One side of a lunch carrier's frame is hinged at its foot, holds the lid down and is also the carrying handle. Measure from its hinge axis, inwards and up. The hinge is a 2.5 mm pin between ears 18.4 mm apart. The lid's skirt stands 2.2 mm inwards and its lip 0.7 mm; its flat top is at 149 mm, and can be pressed from 12.7 to 16.8 mm inwards. The opposite upright, 18 mm wide, has its inner face 102.8 mm inwards. From it a 6.5 mm pin, 16 mm long with a 1.2 mm chamfer at its tip, points back at a height of 189 mm, arriving 1.8 mm high as it swings in. A latch holds both uprights' edges together between 157 and 174 mm; its lip, rolled from 25° to 135° off the upright with an inside radius of 2 mm, reaches 94.9 mm inwards. The hand pulls with 60 N and needs 80 x 35 mm above the lid; nothing may stand above 224 mm. It is washed daily. Yearly need: 100,000.

A single strip can do all of this: up the side, in over the lid, up, across as the grip and down as a leg against the other upright. I take cold-rolled 304 stainless, 18 x 1.2 mm, pierced and bent in one die with inside bends of 1.2 mm.

The foot curls 270° into a 2.7 mm bore. The shoulder rests on the lid at 149 mm. Bent square, the strap would touch the lid but not hold it down, so the shoulder's outer bend is closed 5° further. Over the 15.7 mm to the shoulder's inner end that is 1.4 mm; the hinge's play takes 0.15 mm, and the rest is spring. The model shows the strap free, leaning in by 5° above that bend; the sizes given here are with it shut, when the uprights stand parallel. The grip's top is at 199 mm, which leaves 85 x 49 mm inside, but only 71 mm beside a pin of 16 mm. That is 9 mm short of what the hand needs, so I ask the pin's designer to cut it to 6.5 mm, which leaves 80.1 mm and still passes right through the leg. Lower down, the latch's lip leaves only 94.9 - 16.2 = 78.7 mm: I ask the latch's designer to roll it to an inside radius of 1.2 mm instead of 2, which draws it back by 0.8 x (cos 25° - cos 135°) = 1.3 mm and leaves 80.0 mm. The hand has its 80 mm only with both; the strap itself suits them as it is. With 60 N spread over 80 mm of fingers, the grip bends by 60 x (86 / 4 - 80 / 8) = 690 N·mm, or 160 MPa; cold-rolled strip yields at 350.

The eye in the leg is 9.5 mm and sits 0.45 mm above the pin's axis, which gives 1.95 mm over the pin for its arc. It stays two thicknesses clear of the bend. The leg ends at 154 mm, below the latch.

The model, in CadQuery:

```python
"""Handle strap, drawn free, as it is bent.

The origin is on the hinge axis, with x outwards and z up; the constants count from the carrier's centre line and foot,
with the strap shut.
"""

import math

import cadquery as cq

BOWL_R = 55
LID_Z = 175
STRAP_T, STRAP_W = 1.2, 18
BEND_R = STRAP_T
UPRIGHT_X = 44.5
GRIP_Z = 225
LEG_END_Z = 180  # 3 below the latch
LEG_CORNER = 4
SHOULDER_PRELOAD = 5  # degrees that the shoulder's outer bend is closed beyond square, to hold the lid down
HINGE_OUT, HINGE_Z = 4.5, 26
HINGE_X = BOWL_R + HINGE_OUT
RIVET_D = 2.5
PLAY = 0.2  # in the knuckle, and each side of the strap
KNUCKLE_R = (RIVET_D + PLAY) / 2 + STRAP_T
EYE_D = 9.5  # the leg's eye leaves room for the arc of the pin
EYE_Z = GRIP_Z - STRAP_T - BEND_R - 2 * STRAP_T - EYE_D / 2  # two thicknesses clear of the bend
LEG_X = STRAP_T - UPRIGHT_X

# The strap's outer lines, measured from the hinge
shoulder_z = LID_Z + STRAP_T - HINGE_Z
upright_x = UPRIGHT_X - HINGE_X
grip_z = GRIP_Z - HINGE_Z
leg_x = LEG_X - HINGE_X
leg_end_z = LEG_END_Z - HINGE_Z

outer_r = BEND_R + STRAP_T
knuckle_in = KNUCKLE_R - STRAP_T
diag = math.sqrt(0.5)

# Centre of the shoulder's outer bend
bend_x, bend_z = KNUCKLE_R - outer_r, shoulder_z - outer_r
preload = math.radians(SHOULDER_PRELOAD)


def foot(x, z):
    """A point below the shoulder, swung inwards round the outer bend by the preload."""
    x, z = x - bend_x, z - bend_z
    return (
        bend_x + x * math.cos(preload) + z * math.sin(preload),
        bend_z - x * math.sin(preload) + z * math.cos(preload),
    )


# A bent strip with a knuckle at its foot; shoulder, grip and leg are drawn square, and the foot swung in
strip = (
    cq.Workplane("XZ")
    .moveTo(*foot(0, KNUCKLE_R))
    .threePointArc(foot(-KNUCKLE_R * diag, -KNUCKLE_R * diag), foot(KNUCKLE_R, 0))
    .lineTo(*foot(KNUCKLE_R, bend_z))
    .tangentArcPoint((bend_x, shoulder_z), relative=False)
    .lineTo(upright_x + BEND_R, shoulder_z)
    .tangentArcPoint((-BEND_R, BEND_R))
    .lineTo(upright_x, grip_z - outer_r)
    .tangentArcPoint((-outer_r, outer_r))
    .lineTo(leg_x + outer_r, grip_z)
    .tangentArcPoint((-outer_r, -outer_r))
    .lineTo(leg_x, leg_end_z)
    # and back along the other side of the sheet
    .lineTo(leg_x + STRAP_T, leg_end_z)
    .lineTo(leg_x + STRAP_T, grip_z - outer_r)
    .tangentArcPoint((BEND_R, BEND_R))
    .lineTo(upright_x - outer_r, grip_z - STRAP_T)
    .tangentArcPoint((BEND_R, -BEND_R))
    .lineTo(upright_x - STRAP_T, shoulder_z + BEND_R)
    .tangentArcPoint((outer_r, -outer_r))
    .lineTo(KNUCKLE_R - outer_r, shoulder_z - STRAP_T)
    .tangentArcPoint(foot(knuckle_in, bend_z), relative=False)
    .lineTo(*foot(knuckle_in, 0))
    .threePointArc(foot(-knuckle_in * diag, -knuckle_in * diag), foot(0, knuckle_in))
    .close()
    .extrude(STRAP_W / 2, both=True)
)

# Rounded corners at the leg's end
strip = (
    strip.faces(cq.selectors.NearestToPointSelector((leg_x + STRAP_T / 2, 0, leg_end_z)))
    .edges("|X")
    .fillet(LEG_CORNER)
)

eye = (
    cq.Workplane("YZ", origin=(leg_x, 0, EYE_Z - HINGE_Z))
    .circle(EYE_D / 2)
    .extrude(STRAP_T)
)

# Turned back round the bend, so that the foot stands upright with its knuckle on the hinge axis
result = strip.cut(eye).rotate((bend_x, 0, bend_z), (bend_x, 1, bend_z), -SHOULDER_PRELOAD)
```
